A welding torch has to be held on a robot's torch holder and come back to the same place after a change. You design the half that stays on the holder; a loose cap closes the other side.

- The torch body is 56 mm across over a plain length of 70 mm, with a 62 mm nut in front and a hose pack fixed behind. It has a 5 mm keyway facing the holder, open at the rear and reaching 11 mm into the clamp.
- The holder's flat lies 37 mm from the torch axis. Measured from the clamp's rear end, it has M5 threads at 29 and 55 mm, set 5 mm either side of the middle, and 5 mm pins opposite them, 6 mm off the middle.
- The cap has four M4 threads, 33 mm either side of the axis, at 34 and 54 mm.

Hard moves load it with about 240 N. Spatter and heat are close by. 400 a year.

The nut in front and the hose pack behind rule out a closed ring, so the torch is laid in from the side and the clamp is a half shell.

It starts as a turned ring of 6061-T6, 78 mm outside, 56 mm bore and 68 mm long, which just fits the plain length. Turning gives the bore its roundness before the ring is milled down to a joint face 1 mm short of the axis. That gap lets the cap's four screws pull on the torch and not on the joint.

A flat 37 mm from the axis meets the holder. The two M5 screws go in from inside the bore, with their heads sunk below its surface, so the torch covers them. Two reamed holes take the holder's pins. A third hole holds a 5 mm key pin that enters the torch's keyway and sets its angle, so the wires point the same way after every change.

CAD program (FreeCAD, mm):

```python
"""Torch clamp. The half that stays on the holder. The torch is laid into it sideways, with its hose pack on."""

import FreeCAD as App
import Part
from FreeCAD import Vector

LEAD = 0.6  # lead-in chamfer
CLEAR = {3: 3.4, 4: 4.5, 5: 5.5, 6: 6.6, 8: 9, 10: 11, 12: 13.5, 16: 18}
CLAMP_X = 55
CLAMP_L = 68
CLAMP_D = 78
BODY_D = 56
CLAMP_FLAT = 37

CLAMP_FOOT_SCREWS, CLAMP_FOOT_PINS, BODY_KEY_X = [(84, 5), (110, -5)], [(84, -6), (110, 6)], 62
PINCH_SCREWS = [(33, 54), (-33, 54), (-33, 34), (33, 34)]
PINCH_SEAT, SLIT, CLAMP_GROOVE = 14.5, 2, (CLAMP_D - 2, 12, 14)
FOOT_HOLES = [(y, x - CLAMP_X) for x, y in CLAMP_FOOT_SCREWS]
FOOT_PIN_HOLES = [(y, x - CLAMP_X) for x, y in CLAMP_FOOT_PINS]
FOOT_GRIP = 3.5


def holes(spots, d, low, high):
    """Cylinders along y, from low to high, at each (x, z) spot."""
    return [Part.makeCylinder(d / 2, high - low, Vector(x, low, z), Vector(0, 1, 0)) for x, z in spots]


def torch_clamp_blank():
    lead = 1
    r, bore = CLAMP_D / 2, BODY_D / 2
    groove_d, groove_low, groove_high = CLAMP_GROOVE
    profile = [
        (r - lead, 0),
        (r, lead),
        (r, groove_low),
        (groove_d / 2, groove_low),
        (groove_d / 2, groove_high),
        (r, groove_high),
        (r, CLAMP_L - lead),
        (r - lead, CLAMP_L),
        (bore + LEAD, CLAMP_L),
        (bore, CLAMP_L - LEAD),
        (bore, LEAD),
        (bore + LEAD, 0),
    ]
    points = [Vector(x, 0, z) for x, z in profile]
    face = Part.Face(Part.makePolygon(points + points[:1]))
    return face.revolve(Vector(0, 0, 0), Vector(0, 0, 1), 360)


cuts = [
    # joint face
    Part.makeBox(CLAMP_D + 2, CLAMP_D / 2 + 1 + SLIT / 2, CLAMP_L + 4, Vector(-CLAMP_D / 2 - 1, -CLAMP_D / 2 - 1, -2)),
    # holder seat
    Part.makeBox(40, 5, CLAMP_L + 4, Vector(-20, CLAMP_FLAT, -2)),
    # holder screws
    *holes(FOOT_HOLES, CLEAR[5], CLAMP_FLAT - FOOT_GRIP - 1, CLAMP_FLAT + 0.5),
    # holder pins
    *holes(FOOT_PIN_HOLES, 5.02, CLAMP_FLAT - 12, CLAMP_FLAT + 0.5),
    # key pin
    *holes([(0, BODY_KEY_X - CLAMP_X)], 5, CLAMP_FLAT - 11, CLAMP_FLAT + 0.5),
    # holder screw heads
    *holes(FOOT_HOLES, 9.5, BODY_D / 2 - 3.5, CLAMP_FLAT - FOOT_GRIP),
    # pinch screw heads
    *holes(PINCH_SCREWS, 8, PINCH_SEAT, 28.5),
    # pinch screw shanks
    *holes(PINCH_SCREWS, CLEAR[4], 0, PINCH_SEAT + 0.5),
]

clamp = torch_clamp_blank()
for tool in cuts:
    clamp = clamp.cut(tool)

result = clamp
Part.show(result)
```
